One hand on a handle has to turn two hooks together, at opposite sides of a lid. The part that joins them is yours.

Measured from the lid's centre along the turning axis: the hooks are 3 mm thick, with inner faces 82.1 mm out. Their openings are 12.24 mm round with flats 8.24 mm apart. Outside them sit the handle arms' hubs, with sockets 12.28 mm round, flats 8.28 mm apart at the mouth, that taper to 12.05 and 8.05 mm at a floor 98.3 mm out. An M4 screw comes through each floor along the axis and reaches 9 mm past it. Tightening the screws must clamp each hook in place.

Worst case, 60 N at 130 mm comes in at one end and leaves at the other. A moving bridge below rises to 7 mm from the axis. Assembly is from one side, lengthways. Warm and sometimes damp; 1,500 a year.

The bridge leaves 7 mm of radius and the openings take 12 mm, so a plain 12 mm bar runs the full width. I use 303 stainless, which turns easily and doesn't rust in damp air.

The torque is 60 x 130 = 7,800 N mm. That is 23 MPa in the round and roughly 50 MPa across the flats, the weakest place. The bar twists about half a degree between the hooks. The 0.12 mm gap at each flat matters more: it lets a loose hook turn 1.5 degrees either way, so the two could be clamped 3 degrees apart. Turn both the same way against the flats while the screws are tightened, and both sides lock together.

Two flats, 8 mm apart, are milled on each end from 82.1 mm outward. Where they begin, the full round forms a shoulder that the hook can't pass. The bar ends at 98 mm, 0.3 mm short of the socket's floor. The screw therefore pulls the hub against the hook and the hook against the shoulder. At the bar's end the tapered socket leaves only 0.05 mm, so 12 and 8 mm are upper limits there: a thicker end would jam before the hub reaches the hook.

Each end has an M4 thread 11 mm deep and, on its round sides, a 0.5 mm chamfer to find the openings. The flats have none and are lined up by hand. It slides in from either side, as long as the hook on that side is still off: the full round can't pass it. That hook goes on after the bar, then the arms.

The part in build123d (millimetres):

```python
"""Lock shaft."""

from math import radians, tan
from build123d import *

SHAFT_D = 12
SHAFT_HALF = 98
FLAT = 4
CARRIER = (157, 98)
PLAY = 0.3
STEEL = 3
LINK_X = CARRIER[0] / 2 + PLAY
HOOK_X = LINK_X + STEEL + PLAY
END_TAP, END_DRILL = 11, 14
CUT = Mode.SUBTRACT
UP = (Align.CENTER, Align.CENTER, Align.MIN)


def slope(angle):
    return tan(radians(angle))


def span(size, middle=0):
    return middle - size / 2, middle + size / 2


def drafted(sketch, plane, high, angle):
    """A sketch drawn up from its plane; it narrows by the draft angle."""
    with BuildPart() as prism:
        extrude(sketch, high)
        if angle:
            draft(prism.faces().filter_by(Axis.Z, reverse=True), Plane.XY, angle)
    return plane * prism.part


def box(x, y, z, r=0, draft=0, mode=Mode.ADD):
    """A block over the spans x and y, from z[0] to z[1]; it narrows that way by its draft."""
    with BuildSketch() as plan:
        size = abs(x[1] - x[0]), abs(y[1] - y[0])
        RectangleRounded(*size, r) if r else Rectangle(*size)
    add(drafted(plan.sketch, Plane((sum(x) / 2, sum(y) / 2, z[0]), (1, 0, 0), (0, 0, z[1] - z[0])), abs(z[1] - z[0]), draft), mode=mode)


def pins(places, z, d, draft=0, mode=Mode.ADD):
    """Round bosses or holes from z[0] to z[1]; they narrow that way by their draft."""
    h = abs(z[1] - z[0])
    with Locations([Location((*at, z[0]), (180 * (z[1] < z[0]), 0, 0)) for at in places]):
        Cone(d / 2, d / 2 - h * slope(draft), h, align=UP, mode=mode) if draft else Cylinder(d / 2, h, align=UP, mode=mode)


def tapped_bar(d, length):
    """A round bar along z with an M4 thread in each end."""
    Cylinder(d / 2, length)
    chamfer(edges().filter_by(GeomType.CIRCLE), 0.5)
    for s in (-1, 1):
        pins([(0, 0)], (s * length / 2, s * (length / 2 - END_TAP)), 4, mode=CUT)
        pins([(0, 0)], (s * length / 2, s * (length / 2 - END_DRILL)), 3.3, mode=CUT)


with BuildPart() as shaft:
    tapped_bar(SHAFT_D, 2 * SHAFT_HALF)
    for s in (-1, 1):
        for x in ((FLAT, SHAFT_D), (-SHAFT_D, -FLAT)):
            box(x, span(SHAFT_D), (s * HOOK_X, s * SHAFT_HALF), mode=CUT)

result = shaft.part
```
